A back support garment needs a cushion between the knit against the wearer's back and its cloth shell, running on round both flanks under the waist belt. Measured flat from the centreline and from a line 14 mm above the belt's lower edge in front, the space reaches 374 mm to each side and from 45 mm below to 303 mm above; round the flanks the garment's inner side bends on radii of 62 and 80 mm, and the ends of two shoulder straps, 1.5 mm thick, press into its outer face near the top. It is worn all day and gets damp with sweat, the load seams on the back are closed before it goes in, and 300 are needed a year.

The cushion has to spread the strap ends, follow the flanks and take up no sweat. Closed-cell EVA sheet does this. At 6 mm thick, the 1.5 mm strap ends press it in by a quarter, so they can't be felt as a hard edge.

Back and flanks are one piece, which leaves no joint to rub where the waist bends. The outline stays 1 mm inside the space all round, so that an edge tape can close over it. Over the back it narrows to about 126 mm, and the corners are rounded.

It is a flat shape of constant thickness, so a steel-rule die cuts it in one stroke and it bends to the waist when worn. It has no holes, because the layers around it shut it in.

CAD program (CadQuery, mm):

```python
"""Pad foam.

X runs to the wearer's right from the centreline, Y up from the line 14 above the belt's lower edge, and Z away from his back.
Z = 0 is the garment's inner side; 1 of edge tape and 3 of knit come first, so the foam begins at Z = 4.
"""

import math
import cadquery as cq

CLOTH_T = 1  # cloth, narrow webbing and heavy tape
PAD_LINING_T, PAD_FOAM_T = 3, 6  # spacer knit and EVA
WING_TIP, WING_LOW, WING_HIGH = 374, -14, 48
PAD_HALF = [(55, -45, 80), (190, WING_LOW, 200), (WING_TIP, WING_LOW, 12), (WING_TIP, WING_HIGH, 12), (135, WING_HIGH, 80),
            (80, 20, 20), (60, 145, 200), (89, 266, 25), (48, 303, 30)]  # x, y, corner radius
WAIST_BENDS = [(88, 75, 62), (25, 80, 80)]  # straight, angle, radius
PAD_FACE_Z = CLOTH_T + PAD_LINING_T + PAD_FOAM_T


def pad_outline(inset):
    """The outline of pad and belt wings, so far inside the edge of the binding."""
    corners = PAD_HALF + [(-x, y, radius) for x, y, radius in reversed(PAD_HALF)]
    outline = cq.Face.makeFromWires(cq.Wire.makePolygon([cq.Vector(x, y, 0) for x, y, _ in corners], close=True))
    for x, y, radius in corners:
        corner = min(outline.Vertices(), key=lambda v: (v.Center() - cq.Vector(x, y, 0)).Length)
        outline = outline.fillet2D(radius, [corner])
    return outline.outerWire().offset2D(-inset)[0]


def stretch(blank, start, end):
    """The part of the flat blank between two places along X."""
    room = cq.Workplane("XY").box(end - start, 2 * WING_TIP, 4 * PAD_FACE_Z, centered=(False, True, True))
    return blank.intersect(room.translate((start, 0, 0)))


def carry(before, start, radius, depth):
    """What takes the flat at that depth of a bend to its place."""
    return (before * cq.Location(cq.Vector(start, 0, -radius))
            * cq.Location(cq.Vector(0, 0, 0), cq.Vector(0, 1, 0), math.degrees(depth / radius))
            * cq.Location(cq.Vector(-start - depth, 0, radius)))


def bent(blank, before, start, width, radius):
    """What lies within a bend: a loft through its sections."""
    count = 4 + round(width / 8)
    sections = []
    for k in range(count + 1):
        depth = width * k / count
        plane = cq.Face.makePlane(2000, 2000, cq.Vector(start + depth, 0, 0), cq.Vector(1, 0, 0))
        cut = blank.val().intersect(plane).Faces()[0]
        sections.append(cut.outerWire().moved(carry(before, start, radius, depth)))
    return cq.Workplane(obj=cq.Solid.makeLoft(sections))


blank = cq.Workplane(
    obj=cq.Solid.extrudeLinear(pad_outline(CLOTH_T), [], cq.Vector(0, 0, PAD_FOAM_T))
).translate((0, 0, CLOTH_T + PAD_LINING_T))

# the right half, from the centreline to the tip of the wing
half = cq.Workplane("XY")
reach, last = 0, cq.Location()
for run, angle, radius in WAIST_BENDS:
    width = math.radians(angle) * radius
    straight = cq.Workplane(obj=stretch(blank, reach, reach + run).val().moved(last))
    half = half.union(straight, tol=1e-3) if reach else straight
    reach += run
    half = half.union(bent(blank, last, reach, width, radius), tol=1e-3)
    last = carry(last, reach, radius, width)
    reach += width
half = half.union(cq.Workplane(obj=stretch(blank, reach, WING_TIP).val().moved(last)), tol=1e-3)

result = half.union(half.mirror("YZ"))
```
